- Drives a robot's elbow from its base through a rod, and carries the counterweights. 40 a year.
- Datum: shoulder axis (x, z = 0) and the machine's middle plane (y = 0).
- Reducer output at y = −385: 280 mm spigot, 16 M20 on 370 mm; peak 50 kN m.
- The lower arm's leg ends at y = −300. Its bearing runs on a separate journal with a 180 mm pilot and ten M12 on 236 mm.
- The frame's cheek lies at y = −396.
- Rod pin at x = 760, y = −260: eye 130 mm wide, 196 mm across; pull 230 kN, at worst 20° off the crank's line. Each pin cap needs a 100 mm bore and eight M10 on 154 mm.
- Weights near x = 1,050: 870 kg at y = −385, by five M20, and 1,220 kg at y = −135, by seven.
- End stops: a block on the lower arm, 377 mm from the axis, beyond y = −345; a frame buffer at 1,135 mm radius, y = −160.
- Switch cams: one on the hub's face, 234 mm from the axis, and one on the outer ear, by two M8 each.

Hub, fork and weight seats lie in different planes, so I cast the crank in ductile iron and mill its faces.

- **Hub:** it lies between cheek and leg. The journal's seat is sunk 36 mm into the reducer side, and the boss ends 5 mm short of the leg.
- **Web:** only about 62 mm thick there, so it is made tall. At x = 310 it is 306 mm high: 62 × 306² / 6 = 0.97 million mm³, or 0.89 beside two clamping holes, and 50 kN m gives about 56 MPa. The rod pushes with 216 kN along the crank, 89 mm off the web's middle, which adds about 100 MPa; this section is to be tested.
- **Fork:** from there it widens to two 55 mm ears, 140 mm apart, which leaves 5 mm on each side of the rod's eye.
- **Weight seats:** both ears run on past the pin and take one load each, so neither carries all the weight. Dowels locate the near one.
- **Stops:** a lug and a buffer post near the hub meet the arm's block at the two ends of travel. A widened heel under the inner ear lands on the frame's buffer.

The part in build123d (millimetres):

```python
"""Crank."""

import math
from collections import namedtuple
from functools import cache
from build123d import *

CRANK, ROD_Y = 760, -260  # the crank and the forearm's tail; the plane of the rod between them
STOCK = 4  # on cast faces and bores that are machined
GAP = 5  # between an eye and its fork
TOOLING = 9  # through holes by which a casting is screwed to the table
PITCH = {3: 0.5, 4: 0.7, 5: 0.8, 6: 1, 8: 1.25, 10: 1.5, 12: 1.75, 16: 2, 20: 2.5, 24: 3, 30: 3.5}  # ISO 261
Bolts = namedtuple("Bolts", "pcd count size")
Reducer = namedtuple("Reducer", "od body length front back case carrier output spigot bore ratio")  # front, back: its flange, from the output face
Pivot = namedtuple("Pivot", "cap bolts pilot bore od width seal")
ARM_RV = Reducer(554, 484, 193, 145, 185, Bolts(524, 20, 16), 440, Bolts(370, 16, 20), 280, 72, 750)
LINK_PIVOT = Pivot(180, Bolts(154, 8, 10), 100, 80, 140, 28.25, 13)  # ISO 355 bearing 30216
ELBOW_PIVOT = Pivot(265, Bolts(236, 10, 12), 180, 160, 220, 38, 15)  # ISO 355 bearing 32932
CHEEK_OUT = 570
HUB_Y = CHEEK_OUT - ARM_RV.back  # the output faces of the two arm reducers
EYE = 65
EAR = 55
FORK = EYE + GAP + EAR
LEG_Y = 300
HEEL_R, HEEL_Y, HEEL_ANGLE = 1135, -160, 11  # the radial face under the crank that ends the travel of axis 3
SILL_BUFFER_D = 125


def on(point, normal, along=(1, 0, 0)):
    """A place on a face, its z pointing out of the metal."""
    return Plane(point, along, normal).location


def side(y, x=0, z=0):
    return on((x, y, z), (0, math.copysign(1, y), 0))


def circle(at, bolts, start=None):
    """The places of a bolt circle; it straddles the x axis unless start gives the first angle."""
    step = 360 / bolts.count
    return [at * Rot(0, 0, (step / 2 if start is None else start) + k * step) * Pos(bolts.pcd / 2, 0) for k in range(bolts.count)]


def arc(at, radius, angles):
    return [at * Rot(0, 0, a) * Pos(radius, 0) for a in angles]


def spots(at, points):
    return [at * Pos(*p) for p in points]


def lifted(places, dz):
    return [at * Pos(0, 0, dz) for at in places]


def polar(r, degrees):
    return r * math.cos(math.radians(degrees)), r * math.sin(math.radians(degrees))


UNDER_Z = (Align.CENTER, Align.CENTER, Align.MAX)
CUT = Mode.SUBTRACT


def outline(points):
    """A polygon through (u, v) or (u, v, corner radius)."""
    with BuildSketch() as sketch:
        Polygon(*[p[:2] for p in points], align=None)
        for u, v, r in (p for p in points if len(p) == 3):
            fillet(sketch.vertices().sort_by_distance((u, v, 0))[0], r)
    return sketch.sketch


def slab(profile, y0, y1, edge=0):
    """An outline in x and z, from y0 to y1, its rims rounded."""
    with BuildPart() as body:
        extrude(Plane.XZ.offset(-y0) * outline(profile), y1 - y0, dir=(0, 1, 0))
        if edge:
            flats = body.faces().filter_by(Axis.Y)
            fillet([e for f in flats for e in f.edges()], edge)
    return body.part


def drum(at, radius, length, edge=0):
    """A round boss or core that runs back from the face at."""
    with BuildPart() as body:
        with Locations(at):
            Cylinder(radius, length, align=UNDER_Z)
        if edge:
            fillet(body.edges().filter_by(GeomType.CIRCLE), edge)
    return body.part


def pad(at, w, h, length, corner, edge=0):
    """An oblong boss or core that runs back from the face at."""
    with BuildPart() as body:
        with BuildSketch(Plane(at)):
            RectangleRounded(w, h, corner)
        extrude(amount=-length)
        if edge:
            fillet([e for f in body.faces().filter_by(Plane(at)) for e in f.edges()], edge)
    return body.part


def flowing(axis, rows, wall=0, ruled=False):
    """A loft through rounded oblongs (place along the axis, u0, u1, v0, v1, radius, radius at u1); with wall, the core inside it.
    u and v are y and z along X, z and x along Y, x and y along Z."""
    plane = {"X": Plane.YZ, "Y": Plane.ZX, "Z": Plane.XY}[axis]
    sections = []
    for at, u0, u1, v0, v1, *radii in rows:
        r0, r1 = max(radii[0] - wall, 8), max(radii[-1] - wall, 8)
        u0, u1, v0, v1 = u0 + wall, u1 - wall, v0 + wall, v1 - wall
        sections.append(plane.offset(at) * outline([(u0, v0, r0), (u1, v0, r1), (u1, v1, r1), (u0, v1, r0)]))
    with BuildPart() as body:
        loft(sections, ruled=ruled)
    return body.part


def spun(profile):
    """A body of revolution about z through (radius, z) or (radius, z, corner radius)."""
    with BuildPart() as body:
        revolve(Plane.XZ * outline(profile), Axis.Z)
    return body.part


def pear(r0, r1, distance, z0, z1):
    """Two circles, at the origin and along +x, with their tangents, from z0 to z1."""
    angle = math.degrees(math.acos((r0 - r1) / distance))
    (ax, ay), (bx, by) = polar(r0, angle), polar(r1, angle)
    with BuildPart() as body:
        with BuildSketch(Plane.XY.offset(z0)):
            with BuildLine():
                ThreePointArc((ax, ay), (-r0, 0), (ax, -ay))
                Line((ax, -ay), (distance + bx, -by))
                ThreePointArc((distance + bx, -by), (distance + r1, 0), (distance + bx, by))
                Line((distance + bx, by), (ax, ay))
            make_face()
        extrude(amount=z1 - z0)
    return body.part


Seat = namedtuple("Seat", "name at d depth core lead island", defaults=(0, 0, False))  # round; core: what is open already, or stays if island
Flat = namedtuple("Flat", "name at w h depth corner cored", defaults=(10, False))  # cored: only its walls have stock
Drill = namedtuple("Drill", "name at d depth tap thread pitch ream", defaults=(0, 0, 0, False))
Bore = namedtuple("Bore", "name at d depth")  # drilled and ground in line
Spot = namedtuple("Spot", "name at d depth")  # a screw's seat, sunk by a flat-bottomed drill


def faced(name, at, d, core=0, stock=STOCK, island=False):
    return Seat(name, lifted(at, stock + 0.5), d, stock + 0.5, core, 0, island)


def skimmed(name, at, w, h, stock=STOCK, corner=10):
    return Flat(name, lifted(at, stock + 0.5), w, h, stock + 0.5, corner)


def bored(name, at, d, depth):
    return Seat(name, at, d, depth, d - 2 * STOCK, 1)


def tapped(name, at, size, thread, pitch=0, depth=0):
    pitch = pitch or PITCH[size]
    return Drill(name, at, round(size - pitch + 0.01, 1), depth or thread + 3 * pitch, size, thread, pitch)


def dowelled(name, at, d=12, depth=18):
    return Drill(name, at, d, depth, ream=True)


def tooling(at, depth):
    return Drill("tooling holes", at, TOOLING, depth)


def cutter(cut):
    """The metal that one feature takes away."""
    if isinstance(cut, Flat):
        return pad(Location(), cut.w, cut.h, cut.depth, cut.corner)
    r, z = cut.d / 2, -cut.depth
    if isinstance(cut, Seat):
        inner = cut.core / 2 if cut.island else 0
        mouth = [(r + cut.lead, 0), (r, -cut.lead)] if cut.lead else [(r, 0)]
        return spun([(inner, 0), *mouth, (r, z), (inner, z)])
    if isinstance(cut, (Bore, Spot)):
        return spun([(0, 0), (r, 0), (r, z), (0, z)])
    mouth = [(cut.tap / 2, 0), (cut.tap / 2, -cut.thread), (r, -cut.thread)] if cut.tap else [(r, 0)]
    return spun([(0, 0), *mouth, (r, z), (0, z - 0.3 * cut.d)])


def machine(cuts):
    """Takes the features out of the piece that is being built."""
    tools = [(cutter(cut), cut.at) for cut in cuts]
    add([at * tool for tool, places in tools for at in places], mode=CUT)


def ear_cuts(faces, pivot=LINK_PIVOT, depth=EAR + 1):
    """An ear's face, H7 bore and threads for its cap."""
    return [faced("cap face", faces, pivot.cap + 8, pivot.pilot - 2 * STOCK), bored("cap bore", faces, pivot.pilot, depth),
            tapped("cap screws", [p for f in faces for p in circle(f, pivot.bolts)], pivot.bolts.size, 2 * pivot.bolts.size)]


def both(y, x=0, z=0, middle=0):
    return [Pos(0, middle) * side(way * y, x, z) for way in (-1, 1)]


CRANK_ROWS = [(120, -381, -319, -195, 195, 14), (310, -381, -317, -160, 146, 14), (560, -381, -139, -124, 108, 14), (700, -381, -139, -120, 108, 14)]
JOURNAL_SINK = 36
WEIGHT_IN = ROD_Y - FORK
BEAM_SEAT = ROD_Y + FORK
WEIGHT_HOLES, WEIGHT_DOWELS = [(926, 68), (937, 15), (1023, 198), (1111, 222), (1164, 238)], [(925, 150), (1050, 150)]
BUFFER_ANGLE = 213
BUFFER_POST = 64
BUFFER_AT = side(-345, *polar(335, BUFFER_ANGLE))
FOLD_LUG = [polar(230, 44), (*polar(395, 41), 12), (365, 205, 30), (420, 90), (200, 90)]  # meets the stop block's pad
HEEL = [(*polar(HEEL_R - 85, HEEL_ANGLE), 14), (*polar(HEEL_R + 110, HEEL_ANGLE), 14)]
NEAR_EAR = [(620, 60), (840, -88), (935, -38, 40), (1085, 138, 60), (1222, 138, 25), (1205, 368, 45), (840, 245), (620, 125, 20)]
NEAR_EAR_PAD = [(903, -28, 10), (930, -28, 10), (1083, 144, 60), (1212, 144, 16), (1208, 260, 16), (1130, 268), (884, 180, 20)]
BEAM_FLANGE = [(866, 0, 10), (897, 0, 20), (1016, 118, 40), *HEEL, (1290, 256, 14), (1290, 306, 20), (1090, 324, 40), (826, 232, 30), (826, 95, 30)]  # the inner ear; the flange of the weight bolted to it has the same outline
BEAM_HOLES = [(1210, 290), (1125, 297), (1025, 268), (930, 236), (853, 200), (853, 145), (858, 90)]
CRANK_EARS = both(FORK, CRANK, middle=ROD_Y)
CRANK_CUTS = [
    faced("reducer face", [side(-HUB_Y)], 500, ARM_RV.spigot - 20),
    Seat("reducer pilot", [side(-HUB_Y)], ARM_RV.spigot, JOURNAL_SINK, ELBOW_PIVOT.pilot - 20, 1),
    bored("journal bore", [side(JOURNAL_SINK - HUB_Y)], ELBOW_PIVOT.pilot, 46),
    tapped("journal screws", circle(side(JOURNAL_SINK - HUB_Y), ELBOW_PIVOT.bolts), ELBOW_PIVOT.bolts.size, 24),
    tapped("reducer screws", circle(side(-HUB_Y), ARM_RV.output), 20, 34),
    skimmed("weight seat", [side(WEIGHT_IN, 1048, 120)], 345, 315),
    skimmed("beam seat", [on((1058, BEAM_SEAT, 162), (0, 1, 0))], 480, 340),
    *ear_cuts(CRANK_EARS),
    tapped("beam screws", [on((x, BEAM_SEAT, z), (0, 1, 0)) for x, z in BEAM_HOLES], 20, 30),
    tapped("weight screws", [side(WEIGHT_IN, *p) for p in WEIGHT_HOLES], 20, 34, depth=44),
    dowelled("weight dowels", [side(WEIGHT_IN, *p) for p in WEIGHT_DOWELS]),
    Seat("buffer post", lifted([BUFFER_AT], 37), 104, 37, BUFFER_POST, island=True),
    faced("buffer post's end", lifted([BUFFER_AT], 30), BUFFER_POST + 4),
    tapped("buffer screw", lifted([BUFFER_AT], 30), 10, 18),
    tapped("switch cam screws", arc(side(-HUB_Y), 234, (101, 113)) + spots(side(ROD_Y - FORK + 4), [(905, 244), (950, 262)]), 8, 14),
    tooling([side(-400, x, z) for x, z in ((-215, -185), (300, -100), (300, 100), (420, 0), (630, 80))], 400),
]


@cache
def crank_casting():
    with BuildPart() as part:
        add([BUFFER_AT * Rot(0, 0, BUFFER_ANGLE - 195) * pear(40, 80, 150, -46, -1), drum(BUFFER_AT * Pos(0, 0, 30 + STOCK), BUFFER_POST / 2 + STOCK, 50)])  # lug and post for the buffer
        add(drum(side(-320), 222, 30), mode=CUT)
        add([drum(side(-HUB_Y - STOCK), 245, 74, 6), drum(side(-HUB_Y), 125, HUB_Y - LEG_Y - GAP, 4)])
        add(slab(FOLD_LUG, -384, -324, 2))
        add(flowing("X", CRANK_ROWS, ruled=True))
        add(slab([(610, -124, 20), (780, -124, 70), (900, 0, 60), (900, 130, 40), (610, 112, 20)], ROD_Y - FORK + 2, ROD_Y + FORK - 2, 8))
        add([slab(NEAR_EAR, WEIGHT_IN + 4, ROD_Y - EYE, 6), slab(NEAR_EAR_PAD, WEIGHT_IN - STOCK, WEIGHT_IN + 20)])
        add(drum(side(ROD_Y - FORK - STOCK, CRANK), 91, 2 * (FORK + STOCK)))
        add(slab(BEAM_FLANGE, ROD_Y + EYE, BEAM_SEAT + STOCK))
        add(slab([(280, 400), (280, 14, 20), (445, 32, 100), (660, -55), (660, 400)], ROD_Y - 55, ROD_Y + 38, 8), mode=CUT)  # the rod's slot
        add(slab([(380, 200), (380, 26), (560, 36, 90), (650, 130), (650, 200)], ROD_Y, ROD_Y + FORK), mode=CUT)
        add(slab([(645, -200), (1400, -200), (1400, 400), (645, 400)], ROD_Y - EYE - GAP, ROD_Y + EYE + GAP), mode=CUT)
        add(slab([(335, -104, 10), (335, -22, 10), (450, -16, 40), (605, -60, 5), (605, -82, 5)], -330, -130), mode=CUT)
        add(slab([*HEEL, (1208, 288, 20), (1030, 252, 20)], HEEL_Y - SILL_BUFFER_D / 2, ROD_Y + EYE + 2 * GAP))  # widens the heel
        add(side(-HUB_Y) * spun([(0, 10), (136, 10), (136, STOCK - JOURNAL_SINK), (86, STOCK - JOURNAL_SINK), (86, -100), (0, -100)]), mode=CUT)
        add(drum(side(-400, CRANK), LINK_PIVOT.pilot / 2 - STOCK, 300), mode=CUT)
    return part.part


@cache
def make_crank():
    with BuildPart() as part:
        add(crank_casting())
        machine(CRANK_CUTS)
    return part.part


result = make_crank()
```
